A lidar on a robot's mast must be set to a tilt and stay there. This part is the fixed half of its pivot.

Datum: the tilt axis, which runs across the robot, and the robot's mid-plane; x forward.

- Two ears of the lidar turn on the part's sides. Their inner faces are 58 mm apart, and one M5 screw on the axis clamps each of them.
- A 3 mm sheet wall stands in front, with its rear face at x = 53. Two M5 screws come through it at y = ±14, level with the axis.
- The lidar's seat passes 63 mm from the axis, with screw heads 1.7 mm high beneath it.
- Lidar and ears weigh 0.3 kg, about 100 mm from the axis. Shocks reach 3 g.
- Outdoors, in rain and dust.
- The yearly need is two.

Four M5 threads on three faces and flat clamping faces call for a solid block, not sheet. I mill it from 6061 in three set-ups and tap it.

The block is 58 mm wide, so the ears lie flat on its sides, and 24 mm high. Its rear end is rounded to 12 mm about the tilt axis. The front end is square and bears on the sheet wall. Its corners are 54 mm from the axis, so the lidar's screw heads, at 61 mm, pass over them.

All threads are 11 mm deep and the screws reach 9 mm into them, 1.8 times their diameter, so the aluminium isn't the weak point when the tilt is reset. A 3 g shock turns the lidar with 0.3 × 29.4 × 0.1 = 0.9 Nm, which the friction of the two clamped faces must hold.

The part in FreeCAD (millimetres):

```python
"""Lidar post."""

import math
import FreeCAD as App
import Part
from FreeCAD import Vector

PITCH = {2: 0.4, 3: 0.5, 4: 0.7, 5: 0.8, 6: 1, 8: 1.25, 10: 1, 16: 1.5, 22: 1.5}
CELL = 38.1
MAST_X = CELL / 2
LIDAR_PIVOT = (-34, 2016)
LIDAR_POST = (58, 24)
X, Y = Vector(1, 0, 0), Vector(0, 1, 0)
SIDES = (-1, 1)


def holes(spots, d, depth):
    return [Part.makeCylinder(d / 2, depth, point, -out) for point, out in spots]


def core_d(d):
    return round(d - PITCH[d] + 0.01, 1)


def core_depth(d, depth):
    return depth + math.ceil(3 * PITCH[d])


def tapped_holes(spots, d, depth):
    """Blind threads, drilled three pitches deeper."""
    return holes(spots, d, depth) + holes(spots, core_d(d), core_depth(d, depth))


POST_REACH, LIDAR_POST_THREAD = MAST_X - LIDAR_PIVOT[0], 11
LIDAR_POST_THREADS = [(Vector(0, s * LIDAR_POST[0] / 2, 0), Y * s) for s in SIDES] + [(Vector(POST_REACH, s * 14, 0), X) for s in SIDES]

y, r = -LIDAR_POST[0] / 2, LIDAR_POST[1] / 2
top, bottom = Vector(0, y, r), Vector(0, y, -r)
LIDAR_POST_SIDE = Part.Face(Part.Wire([
    Part.Arc(top, Vector(-r, y, 0), bottom).toShape(),
    Part.LineSegment(bottom, Vector(POST_REACH, y, -r)).toShape(),
    Part.LineSegment(Vector(POST_REACH, y, -r), Vector(POST_REACH, y, r)).toShape(),
    Part.LineSegment(Vector(POST_REACH, y, r), top).toShape(),
]))

post = LIDAR_POST_SIDE.extrude(Y * LIDAR_POST[0])
for hole in tapped_holes(LIDAR_POST_THREADS, 5, LIDAR_POST_THREAD):
    post = post.cut(hole)

result = post.removeSplitter()
Part.show(result)
```
